Inside a small drone, the flight controller and two radio boards need a carrier above the power board. One is needed per drone, 100 a year.

Datum: the centre of the flight controller; x to the side, y to the rear, in mm.

- Four M3 spacers support it at x = ±23, y = -14 and 14.5.
- The flight controller hangs on four push-in rubber dampers in a 30.5 square. Their neck is 3 across and their groove 1.5 wide.
- The radio boards, 18 x 20, are taped down at x = ±31, y = 0.5.
- Power plugs rise past it at x = ±30.4 to ±35.6, from y = 13.6 to the rear. The battery's plug begins at y = 22.9.
- It is lowered, loaded, through an opening that ends at x = ±49 and y = -19.5. The front corners are cut at 45°, starting from x = ±32.5.
- Live contacts lie 6 mm below. The boards weigh 16 g together.
- A heat-conducting pad, 16 x 10 and 2 thick, is squeezed to 1.5 on top of the radio board at x = 31, centred at y = -1.5. Allow 0.2 MPa, which presses down with 32 N.

With live contacts below and circuit boards above, the carrier should insulate. Phenolic laminate does so without a coating, and a router cuts outline and holes in one setting.

The dampers' groove sets the thickness at 1.5 mm. The boards' 16 g hardly count beside the pad's 32 N. Taken as a strip 20 mm wide between two spacers 28.5 mm apart, the tray bends under 32 x 28.5 / 4 = 228 N mm. Its section of 20 x 1.5² / 6 = 7.5 mm³ then sees 30 MPa. The pad's centre also overhangs the spacers by 8 mm, and 32 x 8 = 256 N mm adds 34 MPa across the strip. The laminate bears about 100 MPa, so strength does not decide the thickness.

The tray is too limp for the pad, though. With a modulus of about 7000 MPa, the strip would sag 32 x 28.5³ / (48 x 7000 x 5.6) = 0.4 mm under 32 N, and the overhang adds to that. Tray and pad share the 0.5 mm of squeeze, so the pad stays at 1.7 mm or more and the brief's 1.5 is missed. A hard shim under that radio board must make up the sag. It should be as thick as the tray, screwed to its four spacers, sinks there under 32 N.

The outline follows its neighbours. At the radio boards it is 82 mm wide, which supports each board with 1 mm to spare at its outer edge. Behind them it steps in to 56 mm at y = 11.5, so it passes the power plugs with about 2 mm of air. It ends at y = 18.5, clear of the battery's plug. The front corners are cut back so that the loaded tray passes the opening with about 1 mm to spare.

Holes of 3.4 mm take the M3 screws, and 3 mm holes the dampers' necks. Corners are rounded to 2 mm.

CAD program (FreeCAD, mm):

```python
"""Tray. The brief's datum, the flight controller's centre, lies at y = -93.5 here; z = 0 is the underside."""

import FreeCAD as App
import Part
from FreeCAD import Vector

M3_CLEAR = 3.4
TRAY_T = 1.5
POSTS = [(x, y) for y in (-107.5, -79) for x in (-23, 23)]
TRAY_EDGE = [(28, -75), (28, -82), (41, -82), (41, -103), (28, -112)]  # one side
FC_Y = -93.5
FC_PITCH = 30.5
DAMPER_NECK = 3
DAMPERS = [(a * FC_PITCH / 2, FC_Y + b * FC_PITCH / 2) for b in (-1, 1) for a in (-1, 1)]


def both_sides(edge):
    return edge + [(-x, y) for x, y in reversed(edge)]


points = [Vector(x, y, 0) for x, y in both_sides(TRAY_EDGE[::-1])]
plate = Part.Face(Part.makePolygon(points + points[:1])).extrude(Vector(0, 0, TRAY_T))
corners = [e for e in plate.Edges if abs(e.CenterOfMass.z - TRAY_T / 2) < 0.01]
plate = plate.makeFillet(2, corners)

holes = [Part.makeCylinder(M3_CLEAR / 2, TRAY_T + 2, Vector(x, y, -1)) for x, y in POSTS]
holes += [Part.makeCylinder(DAMPER_NECK / 2, TRAY_T + 2, Vector(x, y, -1)) for x, y in DAMPERS]

result = plate.cut(holes)
Part.show(result)
```
